A grease-filled gear housing has two round service ports in its side, through which fresh grease is pushed in. Each needs a removable cover that keeps out spray and fine garnet, so 600 are made a year. The port is a plain 22 mm bore in a flat, milled wall at least 5 mm thick. Round it are three M2.5 threads, at least 5 mm deep, equally spaced on a radius of 15.25 mm. Two of them go right through the wall into the housing. There is no pressure inside beyond what warming grease causes, since the housing is vented. The cover is taken off outdoors with a hex key.

A flat gasket under a small flange would depend on three little screws pulling evenly. I seal on the bore instead: a spigot of 21.9 mm carries a 1.5 mm O-ring in a groove 19.6 mm across. The gland is 1.2 mm deep, so the ring is squeezed by 20% however tight the screws are. The two threads that go through the wall lie outside the ring, so the screws go in with low-strength thread sealant, renewed whenever the cover has been off.

On its groove the ring is 22.6 mm across, and the plain port's sharp edge would nick it on the way in. So I ask the housing's designer for a lead-in chamfer on each port, 1 mm deep at 20 degrees to its axis, which opens its mouth to 22.7 mm. The cover's groove starts 1.5 mm below the flange, so the seated ring lies 0.5 mm clear of the chamfer, in the plain bore.

The piece is round, so it is turned from 6061 bar and painted outside. The spigot is 5 mm long, with a small chamfer to enter the port.

The flange is 38 mm across and 3.5 mm thick. Its screw heads sit in counterbores 2 mm deep, which leaves 1.5 mm under each head; the 2.5 mm heads stand 0.5 mm proud. The outer face is dished between the screws.

The model, in CadQuery:

```python
"""Dust cover. z = 0 is the housing's side."""

import cadquery as cq

WALL = 5
PORT_D = 22
DUST_D, DUST_T, DUST_DISH_D, DUST_FLOOR = 38, 3.5, 22.5, 2
DUST_SCREW_R, DUST_SINK_D, DUST_SINK = 15.25, 4.8, 2
DUST_GROOVE_D = 19.6
DUST_GROOVE = (-3.5, -1.5)  # below the port's lead-in chamfer, which is 1 deep
CLEAR = {2.5: 2.9, 3: 3.4, 4: 4.5, 5: 5.5, 6: 6.6, 8: 9}


def turned(*corners):
    """A turned piece, from the (diameter, z) corners of its half section."""
    return (
        cq.Workplane("XZ")
        .polyline([(d / 2, z) for d, z in corners])
        .close()
        .revolve(360, (0, 0, 0), (0, 1, 0))
    )


spigot = PORT_D - 0.1
z0, z1 = DUST_GROOVE
result = (
    turned(
        (0, -WALL), (spigot - 0.8, -WALL), (spigot, 0.4 - WALL),
        (spigot, z0), (DUST_GROOVE_D, z0), (DUST_GROOVE_D, z1), (spigot, z1),  # for the O-ring
        (spigot, 0), (DUST_D, 0), (DUST_D, DUST_T - 0.6),
        (DUST_D - 1.2, DUST_T), (DUST_DISH_D, DUST_T), (DUST_DISH_D - 2, DUST_FLOOR), (0, DUST_FLOOR),
    )
    .faces(">Z")
    .workplane(origin=(0, 0, 0))
    .polarArray(DUST_SCREW_R, 0, 360, 3)
    .cboreHole(CLEAR[2.5], DUST_SINK_D, DUST_SINK)
)
```
